In the hinge of a folding torch arm, a hand lever screws into the hinge pin and squeezes a friction washer, and this piece goes between the two. The friction washer lies against a tongue that stands still, and a second one lies between the tongue's other face and the arm. The pin turns with the arm. It is 12 mm across, with two flats 10.5 mm apart near its end, and stands 2.4 mm proud of the friction washer, which is 20 mm across. The lever's collar is 15 mm across. Part of the arm passes 10.4 mm from the pin's axis. The arm's weight puts up to 9 N m on the hinge, half of it through this side, and swinging the arm must not loosen the lever. The carriage is built 300 times a year, with one in each.

If this were a plain round washer, friction from the tongue could hold it and the lever back while the pin turns with the arm, and so unscrew the lever. So its hole has flats, 10.7 mm apart in a 12.2 mm circle, and it turns with the pin. Lever and washer then move together, and this side of the hinge holds the arm too.

It is 3 mm thick. The pin stands 2.4 mm proud, so anything thinner than that would let the lever seat on the pin and clamp nothing. Here 0.6 mm is left for the lever to press on. The outside is 20 mm, which covers the whole friction washer and still clears the arm.

A flat shape with a keyed hole suits laser cutting, and tumbling takes off the burr. Stainless 304 needs no coating that would wear off under the lever. The flats touch over a small area, so their wear is to be tested.

The part in FreeCAD (millimetres):

```python
"""Clamp washer. It turns with the pin, so that both faces of the tongue hold the arm and neither loosens the lever."""

import FreeCAD as App
import Part
from FreeCAD import Vector

TONGUE_R = 10
HINGE_D = 12
HINGE_FLATS = 10.5
CLAMP_T = 3

disc = Part.makeCylinder(TONGUE_R, CLAMP_T)
hole = Part.makeCylinder(HINGE_D / 2 + 0.1, CLAMP_T)
width = HINGE_FLATS + 0.2
flats = Part.makeBox(width, 2 * HINGE_D, CLAMP_T, Vector(-width / 2, -HINGE_D, 0))
disc = disc.cut(hole.common(flats))

result = disc
Part.show(result)
```
